A probe station's column needs a roof that ties its walls and guide posts together and carries the microscope. Take the point midway between the posts, level with the walls' top, as datum. The 10 mm walls are 114 mm apart over their outer faces and run from 52 mm ahead to 63 mm behind, with a 3 mm cover at the rear; their M6 threads lie 52 mm to each side, 20 mm ahead and 54 mm behind. The 20 mm posts stand 21 mm to each side, 5 mm proud, with M6 threads in their ends. A height screw's stem turns in a 16 x 12 mm bush, 22 mm right and 39 mm behind. A clip for the lamp's cable is held on the roof by an M3 screw, 32 mm left and 42 mm behind. The microscope's plate hovers 2 mm above the roof on three feet, each clamped by an M5 screw: 53 mm right at 83 mm ahead and 2 mm behind, and 52 mm left at 47 mm ahead. The microscope's 62 N acts 242 mm ahead. Yearly need: 60.

One plate does four jobs here: it closes the column, locates both posts, guides the height screw and bears the microscope. It is milled from 12 mm aluminium. The post seats and the bush's seat are bored in one set-up, because posts and stem must stay parallel.

The front foot stands 31 mm ahead of the walls, so the plate overhangs them by 40 mm. Even if the microscope's whole moment, 62 N x 242 mm = 15 N·m, bent the 120 x 12 mm section there, the stress would be 15,000 / 2,880 = 5 MPa.

With only 2 mm under the microscope's plate, no screw head there may stand proud. The wall screws sit in 6.5 mm counterbores and the post screws are countersunk. The post seats are 5 mm deep and leave 7 mm of metal for those heads. The M5 holes for the feet are tapped right through. At the rear the plate ends flush with the cover.

The model, in OpenSCAD:

```openscad
// Column top.

$fn = 96;
eps = 0.01;

PITCH = 0.5;        // M3
CLEAR = 6.6;        // M6
COUNTERBORE = 11;   // M6
PRESSED = 0.02;     // a bought pin or bush is pressed into a hole reamed this much under its size

CLIP_REACH = 8;
COLUMN_Y = 242;
COLUMN_HALF = 57;
SIDE_T = 10;
SIDE_Y = [-52, 63];
COLUMN_H = 200;
BACK_T = 3;
TOP_HALF = 60;
TOP_T = 12;
TOP_FRONT = -92;
SIDE_SCREWS = [-20, 54];
POST_X = 21;
POST_D = 20;
POST_Z = [-10, COLUMN_H + 5];
SHAFT_BUSH_D = 16;
JACK = [22, 39];
SCOPE_X = 3;
TRANSPORT_Y = 195;
LEVEL_JACKS = [[50, -36], [50, 49], [-55, 0]];  // each lock screw passes through its jack, so that tightening it doesn't bend the plate

COLUMN_SCREWS = [for (s = [-1, 1], y = SIDE_SCREWS) [s * (COLUMN_HALF - SIDE_T / 2), y]];
POSTS = [for (s = [-1, 1]) [s * POST_X, 0]];
TOP_CLIPS = [[-40, 42, 270]];  // on the column's top: x, y, turn

function polar(radius, angle) = radius * [cos(angle), sin(angle)];
function shifted(points, by) = [for (p = points) p + by];
function clip_screws(clips) = [for (c = clips) [c[0], c[1]] + polar(CLIP_REACH, c[2] + 90)];

// An outline with rounded corners, extruded upwards.
module rounded(u, v, height, radius) {
    linear_extrude(height)
        translate([u[0] + radius, v[0] + radius])
            offset(r = radius)
                square([u[1] - u[0] - 2 * radius, v[1] - v[0] - 2 * radius]);
}

// Holes that enter at the top face and run down.
module drilled(points, d, depth) {
    for (p = points)
        translate([p[0], p[1], TOP_T - depth])
            cylinder(d = d, h = depth + eps);
}

module through(points, d) {
    drilled(points, d, TOP_T + eps);
}

module tapped(points, d, depth) {
    drilled(points, d, depth);
    drilled(points, d - PITCH, depth + 2 * PITCH);
}

module countersunk(points, d) {
    through(points, CLEAR);
    for (p = points)
        translate([p[0], p[1], TOP_T - 0.62 * d])
            cylinder(r1 = d / 2, r2 = 1.12 * d + eps, h = 0.62 * d + eps);
}

module top() {
    difference() {
        rounded([-TOP_HALF, TOP_HALF], [TOP_FRONT, SIDE_Y[1] + BACK_T], TOP_T, 1);

        countersunk(POSTS, 6);
        // sockets for the posts, from below
        for (p = POSTS)
            translate([p[0], p[1], -eps])
                cylinder(d = POST_D, h = POST_Z[1] - COLUMN_H + eps);

        through(COLUMN_SCREWS, CLEAR);
        drilled(COLUMN_SCREWS, COUNTERBORE, 6.5);

        tapped(clip_screws(TOP_CLIPS), 3, 7);
        through([JACK], SHAFT_BUSH_D - PRESSED);
        through(shifted(LEVEL_JACKS, [SCOPE_X, TRANSPORT_Y - COLUMN_Y]), 5);
    }
}

top();
```
